Design the push button that stops a small indoor drone. A finger presses it through the lid, and it works a switch on the board below.

All heights are from the board's top face, on the switch's axis:

- Switch: plunger 2.9 mm across, 5.0 mm high when free, 1.3 mm travel, 1.6 N. It must be preloaded by more than the assembly's scatter, so that the button doesn't rattle, yet keep at least 0.8 mm of travel.
- Guide: a fixed ring with a round-ended opening 11.8 x 5.8 mm, underside at 7.8 mm, top at 9.6 mm. It must hold the button in.
- Lid's outer face at 10.0 mm; the button mustn't stand above it.
- Two light pipes, 1.7 mm across, pass 7.5 mm either side of the axis along the opening's length.

Needed: 3,000 a year, for dry rooms.

ABS suits a small visible moulding with light loads. The mould parts on top of the flange.

The head is 11.4 x 5.4 mm, which leaves 0.2 mm a side in the guide, and narrows by 1° toward the top. It ends at 9.8 mm, 0.2 below the lid.

A flange of 12.8 x 6.8 mm, 0.9 thick, catches 0.5 mm under the guide and clears the light pipes by about 0.2 mm.

The stem ends at 4.6 mm. It therefore holds the 5.0 mm plunger down by 0.4 mm and leaves 1.3 - 0.4 = 0.9 mm of travel. At 1.9 mm across it stays inside the plunger's face.

Two round pockets beside the stem core out the ends of the head and leave 1.1 mm under the top face, which limits sink marks there. Between them a block 3.2 mm thick and 2.9 mm deep stays solid over the stem, so the middle of the visible face can sink slightly. Give that face a fine spark-eroded texture, which masks a shallow sink.

CAD program (CadQuery, mm):

```python
"""Button. Heights are measured from the drone's belly: the board's top face, from which the brief measures, is at z = 20.8."""

import math
import cadquery as cq

DRAFT = 0.5
THIN = 0.9  # least wall and rib
TOP_Z = 30.8
LID_T = 1.0
BUTTON_L = 11.4
BUTTON_W = 5.4
BUTTON_Z = 30.6
BUTTON_FLANGE = 0.7
BUTTON_STEM_D = 1.9
LIGHT_FLANGE_T = 1.2
FLIGHT_Z = 19.8
FLIGHT_T = 1.0
FLIGHT_TOP = FLIGHT_Z + FLIGHT_T
SWITCH_FREE_H = 5
SWITCH_PRELOAD = 0.4  # more than the pieces between lid and board scatter, so the button neither rattles nor switches by itself
SWITCH_H = SWITCH_FREE_H - SWITCH_PRELOAD
CEILING_Z = TOP_Z - LID_T


def lean(height, angle=DRAFT):
    return height * math.tan(math.radians(angle))


def turned(*profile):
    """A body of revolution about z, from corners (radius, z)."""
    return cq.Workplane("XZ").polyline(profile).close().revolve(360, (0, 0), (0, 1))


def pin(d, z0, z1, angle=DRAFT):
    """A round boss or core pin, d across at z1 and growing toward its root at z0."""
    return turned((0, z0), (d / 2 + lean(abs(z1 - z0), angle), z0), (d / 2, z1), (0, z1))


LIGHT_Z = CEILING_Z - LIGHT_FLANGE_T

button = (
    cq.Workplane("XY", origin=(0, 0, LIGHT_Z))
    .slot2D(BUTTON_L, BUTTON_W, 90)
    .extrude(BUTTON_Z - LIGHT_Z, taper=1)
    .faces(">Z")
    .edges()
    .fillet(0.4)
)

# Flange under the light ring, and a stem down to the switch
flange = (
    cq.Workplane("XY", origin=(0, 0, LIGHT_Z - THIN))
    .slot2D(BUTTON_L + 2 * BUTTON_FLANGE, BUTTON_W + 2 * BUTTON_FLANGE, 90)
    .extrude(THIN)
)
button = button.union(flange)
pocket = pin(BUTTON_W - 2.4, LIGHT_Z - THIN, BUTTON_Z - 1.1, 1)
for y in (BUTTON_L / 4 + 0.3, -BUTTON_L / 4 - 0.3):
    button = button.cut(pocket.translate((0, y, 0)))
button = button.union(pin(BUTTON_STEM_D, LIGHT_Z - THIN, FLIGHT_TOP + SWITCH_H))

result = button
```
